- Seals a plastic cap on the housing of a robot joint against lint and splashes, IP54.
- The housing is a round barrel of 119 mm outside diameter with a wall of 2.2 to 2.8 mm. Its edge is cut off at 20° to the square, in one plane.
- With the cap screwed down, 2.0 mm remain between this edge and the cap's ledge, measured square to the edge.
- Four small screws pull the cap down on fixed posts, so the gasket must not need much force.
- It should not stand out beyond the barrel: the cap's skirt slides down outside it with only 0.4 to 0.55 mm of room.
- The cap comes off for service and goes back on with the same gasket.
- 12,000 a year.

Few screws and a plastic cap mean little pressure, so the gasket is soft closed-cell EPDM foam, which seals without soaking up water. At 3 mm thick it is squeezed by a third in the 2.0 mm gap: enough to follow small errors of the cap, and little enough for it to spring back after service.

A slanting cut through a round barrel is an ellipse, here 119 mm across one way and 119 / cos 20° = 126.6 mm the other. A round ring would have to be pulled into shape and would creep off the edge.

The outline is 119 mm by only 125.5 mm. The foam's edge is square to the sheet and leans with the slant, so at the full 126.6 mm its top would be 3 × sin 20° = 1.0 mm beyond the barrel at the low end, or 0.7 mm when squeezed, and the cap's skirt could catch it. The outline is therefore 3 × tan 20° = 1.1 mm shorter, and the gasket is laid level with the barrel at the high end. Its top is then level at the low end too, and between the ends it stands out by 0.13 mm at most, well within the skirt's room. The band is 2.9 mm wide at both ends, and 1.9 mm of it lies on the wall at the low one.

The band is 2.9 to 3.2 mm wide and leaves up to 1.1 mm of the wall bare on the outside, at the low end. It overhangs 0.5 to 1 mm inward, so it still seals if it is laid slightly off. Flat and without holes, it is die-cut from sheet in one stroke.

The part in build123d (millimetres):

```python
"""Large cap gasket."""

import math
from types import SimpleNamespace as Sizes
from build123d import *

WRIST_LENGTH = 94.65
LARGE = Sizes(
    name="Large", radius=59.5, lip=8.5, port_r=58, port_z=68, port_x=68, rim_z=108.5,
    cap_top=136, cap_tilt=8, cap_wall=2.4, crown=(10, 13), posts={30: 20, 135: 12, 225: 12, 330: 20}, post_r=50,
    screw=4, coupling_n=10, coupling_r=50, coupling_length=12, twist=11, flange=3.5,
    wall=2.2, port_wall=2, window=(26, 48), pilot_r=44, lock_screw=18, boss=(11, 8.5), guard=22,
    gear=25, gear_r=55, gear_z=(17, 39), gear_n=12, gear_screw_r=51, gear_screw=30, brim=3,
    spline_r=42.5, spline_z=(5, 15), spline_screw_r=38.5, spline_screw=12, pitch_r=31.8,
    bearing=("6805", 25, 37, 7), tube_bearing=("6702", 15, 21, 4), tube_bore=12, shaft_bore=18, cam_bore=28, press=0.04, web=3.2,
    stator_r=42.5, stator_z=(51, 64), gap_r=31.5, winding=5.5, stator_rim=2.2, rotor_bore=51,
    star_bore=40, star=1.2, arms=3, arm=(26, 3), star_ring=(28, 22), wave=2.5, washer=(50, 0.6, 4), clutch=(3.65, 280), clip=(37.5, 1.75), hub_seat=61, disc_bore=32, disc_r=32,
    brake="Large brake", pin_r=49.5, pin_angle=90, pin_d=6, pin_hole=21, pin_boss=12, spring=Sizes(outer=5.4, wire=0.35, coils=6),
    solenoid=(10, 12, 30), armature=5, push=(1.4, 3), neck=8, p_clip=(23.5, 0), tie=(46.5, 21),
    post=20, plate=4, board_r=54.5, board_flat=47, ring_r=22, rear_r=34, head_angle=205, reader_angle=180, lead_angle=270,
    sockets={"J1": (37, -8, 90), "J2": (37, 8, 90), "J3": (30, -32, 90), "J4": (30, 32, 90), "J5": (0, -38, 0), "J6": (16, 40, 0),
             "J7": (-37, -20, 90), "J8": (-39, -4, 90)}, capacitors=[(-15, -38), (15, -38), (-25, -27), (25, -21)], pad=(0, -26, 27, 11), bundle=3.2,
    amps=6, rated=108, peak=150)
SMALL = Sizes(
    name="Small", radius=38, lip=7, port_r=37.5, port_z=47.5, port_x=WRIST_LENGTH - 47.5, rim_z=77,
    cap_top=101.5, cap_tilt=0, cap_wall=2, crown=(7, 9), posts={60: 6, 180: 6, 300: 6}, post_r=30,
    screw=3, coupling_n=8, coupling_r=31.5, coupling_length=8, twist=14, flange=2.5,
    wall=2.2, port_wall=2, window=(19, 33), pilot_r=27, lock_screw=14, boss=(7.5, 7.5), guard=19,
    gear=14, gear_r=35, gear_z=(12.5, 27.5), gear_n=8, gear_screw_r=32, gear_screw=20, brim=2,
    spline_r=25, spline_z=(4, 10), spline_screw_r=22, spline_screw=10, pitch_r=17.8,
    bearing=("6802", 15, 24, 5), tube_bearing=("6700", 10, 15, 3), tube_bore=8, shaft_bore=11, cam_bore=17, press=0.03, web=2.6,
    stator_r=25, stator_z=(37, 45), gap_r=17.5, winding=4, stator_rim=1.6, rotor_bore=26,
    star_bore=20, star=1.5, arms=4, arm=(5, 2.5), star_ring=(14, 3), wave=2, washer=(28, 0.4, 3), clutch=(2.75, 90), clip=(19, 1.2), hub_seat=48, disc_bore=14, disc_r=20,
    brake="Brake", pin_r=29, pin_angle=135, pin_d=4, pin_hole=15.5, pin_boss=7, spring=Sizes(outer=3.6, wire=0.25, coils=8),
    solenoid=(9, 12, 24), armature=4, push=(0.9, 2), neck=3.6, p_clip=(16, 90), tie=(19.5, 24),
    post=18, plate=3, board_r=34, board_flat=27.5, ring_r=14.5, rear_r=23, head_angle=212, reader_angle=180, lead_angle=270,
    sockets={"J1": (21.5, -5, 90), "J2": (21.5, 5, 90), "J3": (22, -14, 90), "J4": (22, 14, 90), "J5": (0, -23, 0), "J6": (-5, 26, 0),
             "J7": (-15.5, -19.5, 0), "J8": (-22, -9.5, 90)}, capacitors=[(5, 27), (-4.5, 18.8)], pad=(0, -13.5, 18, 10), bundle=2.8,
    amps=3, rated=11, peak=28)
RIM_SLANT = 20
GASKET = 3
BOARD = 1.6
BOARD_GAP = 4
BOARD_POST = 16
REAR_PLATE = 2
PIN_CLEAR = 0.7
SPRING_FITTED = 5.5
LINE_PITCH = 0.03 * math.pi  # of both code discs, under the one type of read head
CABLE_TIE = (1.8, 0.9, 3.4)
for j in (LARGE, SMALL):
    j.deck = j.stator_z[1]
    j.star_z = j.deck + 7
    j.plate_z = j.deck + j.post
    j.disc_z = j.plate_z - 6
    j.board_z = j.plate_z + j.plate + BOARD_GAP
    j.rear_z = j.board_z + BOARD + BOARD_POST
    j.ring_z = j.rear_z - 7
    j.slide_r = j.gear_r + 1.1
    j.star_r = j.pin_r - j.pin_d / 2 - 0.4
    j.lines = round(math.tau * (j.disc_r - 2) / LINE_PITCH)
    j.grip_z = j.rear_z + REAR_PLATE + 1.2 + j.neck - CABLE_TIE[2] / 2
    j.pin_length = j.star_z - PIN_CLEAR - (j.deck - j.pin_hole + SPRING_FITTED)
j = LARGE

stretch = 1 / math.cos(math.radians(RIM_SLANT))
lean = GASKET * math.tan(math.radians(RIM_SLANT))  # taken off the length, so that the top doesn't stand out at the low end
with BuildPart() as gasket:
    with BuildSketch(), Locations((lean / 2, 0)):  # the origin is on the barrel's axis, and the high end, at +x, is level with the barrel
        Ellipse(j.radius * stretch - lean / 2, j.radius)
        Ellipse((j.radius - 0.2 - GASKET) * stretch, j.radius - 0.2 - GASKET, mode=Mode.SUBTRACT)
    extrude(amount=GASKET)

result = gasket.part
```
